- The driven shaft of a steering servo; 20,000 a year.
- Datum: servo base, z up along the axis; mm.
- Drive: steel pinion, 9 teeth, module 0.5, 20 degrees, shift 0.4, z 16.75–20.75, 9.69 away; reduction at least 3.2. A wheel turns close above z 20.75. End wall 7.9 from the axis.
- Bearings: bore 6, inner rings 7 across, z 14.2–16.7 and 25.05–27.55. O-ring above, to z 28.85.
- Arm: standard 25-tooth spline, 5.9 across, 3.6 deep, seating on the shaft's end at z 33.7; M3×6 centre screw through a 1.2 web.
- Angle sensor: slit blade 3.5×2.04, entering from below to z 16.2, no play allowed.
- Load: 1.42 N m at stall; 59 N sideways at z 37.1.
- The shop's finest hob is module 0.3. Splashes reach the top.

The spline is finer than any hob the shop has, so a metal injection moulded blank brings it, along with the blind slot for the sensor. Gear teeth, journals and thread need more accuracy and are cut. Stainless 420 resists the splashes and hardens for the teeth.

29 teeth give 3.22 to 1 and a diameter of 15.5, with 0.15 left to the end wall. The tooth takes 1.42 / 0.0074 = 192 N. On a 3.5 face that is about 310 MPa at the root, moderate for hardened steel. At the spline, 5.3 over its roots with a 3 mm thread inside, stall twists it to 54 MPa.

The journals are ground to 5.995, a slip fit. A 7 mm collar locates both bearings with 0.15 of float, so the case never clamps them.

The slot is 2.0 wide, so the slit blade springs in without play. A 1.8 core hole beyond it, up to z 20.3, thins the hub inside the teeth. Above that the shaft stays solid and up to 7 across, the thickest place in the moulding, so debinding must be timed for it.

The part in FreeCAD (millimetres):

```python
"""Output gear. On the output axis, at its heights in the case."""

import math
import FreeCAD as App
import Part
from FreeCAD import Vector

DECK_Z = 16.7  # middle case to top cover
EDGE_BREAK = 0.1
LEAD_IN, SMALL_CHAMFER = 0.3, 0.15  # the small one, where a wall is too thin for the other
STAGES = (  # module, pressure angle, then teeth and shift of pinion and wheel; this gear is the last wheel
    (0.3, 20, (9, 0.4), (31, 0)),
    (0.3, 20, (18, 0), (32, 0)),
    (0.3, 25, (10, 0.2), (30, 0.1)),
    (0.3, 25, (12, 0.1), (32, 0.2)),
    (0.5, 20, (9, 0.4), (29, 0)),
)
BACKLASH = 0.01  # off each gear's teeth
BEARING_BORE = 6
BEARING_W = 2.5
JOURNAL_D = BEARING_BORE - 0.005
UPPER_BEARING_Z = 25.05
LOWER_BEARING_Z = DECK_Z - BEARING_W
SHAFT_FLOAT = 0.15  # shaft and case stray by 0.1 together, so the case screws never clamp the bearings
COLLAR_D, COLLAR_R, COLLAR_TOP_Z = 7, 0.5, UPPER_BEARING_Z - SHAFT_FLOAT
UNDERCUT_D, UNDERCUT_W = 5.7, 0.5  # for the grinding wheel, at both shoulders
OUTPUT_END_Z = LOWER_BEARING_Z + 0.1
OUTPUT_WHEEL_Z, OUTPUT_FACE = 16.95, 3.5
SPLINE_TEETH, SPLINE_D, SPLINE_TOP_Z, SPLINE_CHAMFER = 25, 5.9, 33.7, 0.45  # 25T servo spline
SPLINE_Z, SPLINE_RUN_OUT = 29.0, 1.0  # the grooves fade into the journal; the shop has no hob so fine, so they are moulded
SPLINE_ROOT_D, SPLINE_LAND = 5.3, 0.2  # the land is a share of the pitch
CENTRE_THREAD_D = 3
CENTRE_THREAD_L = 7
CENTRE_SINK_D = 3.6
SOCKET_L, SOCKET_W, SOCKET_DEPTH = 4.6, 2.0, 2.2  # takes the potentiometer's blade
CORE_D, CORE_L = 1.8, 6  # from the socket into the hub, to thin the moulded blank inside the teeth


def toward(point, distance, angle):
    return point + Vector(distance * math.cos(math.radians(angle)), distance * math.sin(math.radians(angle)), 0)


def involute(angle):
    return math.tan(angle) - angle


def wheel_teeth(n):
    module, angle, _, wheel = STAGES[n - 1]
    return module, angle, *wheel


def tip_d(module, angle, teeth, shift):
    return module * (teeth + 2 + 2 * shift)


def curve_through(points):
    curve = Part.BSplineCurve()
    curve.interpolate(points)
    return curve


def gear_outline(module, angle, teeth, shift, z):
    """Involute teeth, the first one on +x."""
    alpha, pitch_r = math.radians(angle), module * teeth / 2
    base_r, root_r, tip_r = pitch_r * math.cos(alpha), pitch_r - module * (1.25 - shift), tip_d(module, angle, teeth, shift) / 2
    thickness = module * (math.pi / 2 + 2 * shift * math.tan(alpha)) - BACKLASH
    half = lambda r: math.degrees(thickness / (2 * pitch_r) + involute(alpha) - involute(math.acos(min(base_r / r, 1))))
    start_r = max(base_r, root_r)
    flank = [(r, half(r)) for r in (start_r + (tip_r - start_r) * (k / 4) ** 1.5 for k in range(5))]
    centre, pitch, root_half = Vector(0, 0, z), 360 / teeth, half(start_r)
    edges = []
    for k in range(teeth):
        middle = k * pitch
        rise = [toward(centre, r, middle - a) for r, a in flank]
        fall = [toward(centre, r, middle + a) for r, a in reversed(flank)]
        root_start = toward(centre, root_r, middle - root_half)
        root_end = toward(centre, root_r, middle + root_half)
        root_middle = toward(centre, root_r, middle + pitch / 2)
        root_next = toward(centre, root_r, middle + pitch - root_half)
        tooth = [
            curve_through(rise),
            Part.Arc(rise[-1], toward(centre, tip_r, middle), fall[0]),
            curve_through(fall),
        ]
        if start_r > root_r:
            tooth = [Part.LineSegment(root_start, rise[0])] + tooth + [Part.LineSegment(fall[-1], root_end)]
        tooth.append(Part.Arc(root_end, root_middle, root_next))
        edges += [curve.toShape() for curve in tooth]
    return Part.Face(Part.Wire(edges))


def spline_points(minor, major, z):
    """Straight-sided serrations."""
    pitch = 360 / SPLINE_TEETH
    flanks = ((-0.5 + SPLINE_LAND / 2, minor), (-SPLINE_LAND / 2, major), (SPLINE_LAND / 2, major), (0.5 - SPLINE_LAND / 2, minor))
    return [toward(Vector(0, 0, z), d / 2, (k + share) * pitch) for k in range(SPLINE_TEETH) for share, d in flanks]


def top_edges(part, z):
    return [e for e in part.Edges if all(abs(v.Z - z) < 0.001 for v in e.Vertexes)]


def slot_outline(length, width, z):
    x, r = (length - width) / 2, width / 2
    return Part.Wire([
        Part.LineSegment(Vector(-x, -r, z), Vector(x, -r, z)).toShape(),
        Part.Arc(Vector(x, -r, z), Vector(x + r, 0, z), Vector(x, r, z)).toShape(),
        Part.LineSegment(Vector(x, r, z), Vector(-x, r, z)).toShape(),
        Part.Arc(Vector(-x, r, z), Vector(-x - r, 0, z), Vector(-x, -r, z)).toShape(),
    ])


def shaft_spline():
    """25T servo spline, with its run-out and its lead-in."""
    spline_r = SPLINE_D / 2
    points = spline_points(SPLINE_ROOT_D, SPLINE_D, SPLINE_Z)
    spline = Part.Face(Part.makePolygon(points + points[:1])).extrude(Vector(0, 0, SPLINE_TOP_Z - SPLINE_Z))
    run_out = Part.makeCone(JOURNAL_D / 2, SPLINE_ROOT_D / 2 - EDGE_BREAK, SPLINE_RUN_OUT, Vector(0, 0, SPLINE_Z))
    corner = [
        Vector(spline_r - SPLINE_CHAMFER, 0, SPLINE_TOP_Z),
        Vector(spline_r + SPLINE_CHAMFER, 0, SPLINE_TOP_Z - 2 * SPLINE_CHAMFER),
        Vector(spline_r + SPLINE_CHAMFER, 0, SPLINE_TOP_Z),
    ]
    lead_in = Part.Face(Part.makePolygon(corner + corner[:1])).revolve(Vector(0, 0, 0), Vector(0, 0, 1), 360)
    return spline.fuse(run_out).removeSplitter().cut(lead_in)


def shaft_socket():
    """The hollow in the shaft's lower end, with its lead-in."""
    socket = Part.Face(slot_outline(SOCKET_L, SOCKET_W, OUTPUT_END_Z)).extrude(Vector(0, 0, SOCKET_DEPTH))
    lead_in = Part.makeLoft([
        slot_outline(SOCKET_L + 2 * SMALL_CHAMFER, SOCKET_W + 2 * SMALL_CHAMFER, OUTPUT_END_Z),
        slot_outline(SOCKET_L, SOCKET_W, OUTPUT_END_Z + SMALL_CHAMFER),
    ], True, True)
    core = Part.makeCylinder(CORE_D / 2, CORE_L, Vector(0, 0, OUTPUT_END_Z))
    return socket.multiFuse([lead_in, core]).removeSplitter()


cylinders = [
    Part.makeCylinder(d / 2, top - bottom, Vector(0, 0, bottom))
    for d, bottom, top in (
        (JOURNAL_D, OUTPUT_END_Z, DECK_Z - UNDERCUT_W),
        (UNDERCUT_D, DECK_Z - UNDERCUT_W, COLLAR_TOP_Z + UNDERCUT_W),
        (COLLAR_D, DECK_Z, COLLAR_TOP_Z),
        (JOURNAL_D, COLLAR_TOP_Z + UNDERCUT_W, SPLINE_Z),
    )
]
gear = cylinders[0].multiFuse(cylinders[1:]).removeSplitter()
gear = gear.makeChamfer(LEAD_IN, top_edges(gear, OUTPUT_END_Z))

wheel = gear_outline(*wheel_teeth(5), OUTPUT_WHEEL_Z).extrude(Vector(0, 0, OUTPUT_FACE))
gear = gear.fuse(wheel).removeSplitter()
collar_edge = max(top_edges(gear, OUTPUT_WHEEL_Z + OUTPUT_FACE), key=lambda e: e.Length)
gear = gear.makeFillet(COLLAR_R, [collar_edge])

gear = gear.fuse(shaft_spline()).removeSplitter()

sink_depth = (CENTRE_SINK_D - CENTRE_THREAD_D) / 2
thread_hole = Part.makeCylinder(CENTRE_THREAD_D / 2, CENTRE_THREAD_L, Vector(0, 0, SPLINE_TOP_Z - CENTRE_THREAD_L))
sink = Part.makeCone(CENTRE_THREAD_D / 2, CENTRE_SINK_D / 2, sink_depth, Vector(0, 0, SPLINE_TOP_Z - sink_depth))
gear = gear.cut(thread_hole).cut(sink)
gear = gear.cut(shaft_socket())

result = gear.removeSplitter()
Part.show(result)
```
